A hardened 1.6 mm gear pin needs a seat at each end in a servo's aluminium case. Both seats are 3.0 mm H7 holes. The lower one is in a deck 1.5 mm thick that must stay closed underneath, and its bush should stand 0.2 mm above the deck to keep a gear's face off the aluminium. The upper one is in the cover, standing 0.15 mm below a ceiling with 2.1 mm of metal above it.

The pin slips in by hand at assembly, from the gears' side, and may creep round in service. The upper end carries about 210 N at stall; there the pin reaches 1.35 mm past the bush's gear-side face, and its last 0.15 mm is chamfered. One design must serve both ends, so 40,000 a year.

Brass C360 runs against a hard steel pin without galling and turns quickly from bar, which counts at 40,000 a year. The bush is 1.4 mm long. In the deck that puts 1.2 mm in the hole and 0.2 mm above it, and leaves 0.3 mm of floor.

The outside is 3.025 mm, held to h7, so it presses in and needs no other fixing. The bore is made 1.62 mm. Pressing closes it by about 0.01 mm, which leaves the pin a slip fit.

A 0.15 mm chamfer on both outer edges eases the bush into its hole, and one at the bore's inner-facing end, toward the gears, guides the pin. Less both chamfers, the pin bears over 1.05 mm at the upper end, and 210 N gives 210 / (1.6 × 1.05) = 125 MPa, nearly static because the gears turn on the pin.

The model, in build123d:

```python
"""Pin bush."""

from build123d import *

EDGE = 0.15
CENTRE_PIN_D = 1.6
CENTRE_BUSH_D = 3
BUSH_L = 1.4
BUSH_TIGHT = 0.025
BUSH_PLAY = 0.02  # pressing a bush in leaves 0.01 of it
CUT = Mode.SUBTRACT
TINY = 1e-6


def level(z):
    return Plane.XY.offset(z)


def raise_up(outline, z0, z1, mode=Mode.ADD, taper=0):
    """Extrudes an outline from z0 to z1 in the part that is being built."""
    return extrude(level(z0) * outline, amount=z1 - z0, dir=(0, 0, 1), taper=taper, mode=mode)


def disc(d, places=((0, 0),)):
    with BuildSketch() as plan:
        with Locations(*places):
            Circle(d / 2)
    return plan.sketch


def edges_at(part, z):
    return part.edges().filter_by_position(Axis.Z, z - TINY, z + TINY).filter_by(lambda e: abs((e @ 0).Z - (e @ 1).Z) < TINY)


def rims_at(part, z, d):
    return edges_at(part, z).filter_by(GeomType.CIRCLE).filter_by(lambda e: abs(e.radius - d / 2) < TINY and e.is_closed)


def ring(bore, outside, length, edge=0.0):
    with BuildPart() as part:
        raise_up(disc(outside), 0, length)
        if edge:
            chamfer(part.edges().filter_by(GeomType.CIRCLE), edge)
        if bore:
            raise_up(disc(bore), 0, length, CUT)
    return part.part


pin_d = CENTRE_PIN_D
seat_d = CENTRE_BUSH_D

with BuildPart() as bush:
    add(ring(pin_d + BUSH_PLAY, seat_d + BUSH_TIGHT, BUSH_L, EDGE))
    chamfer(rims_at(bush, BUSH_L, pin_d + BUSH_PLAY), EDGE)

result = bush.part
```
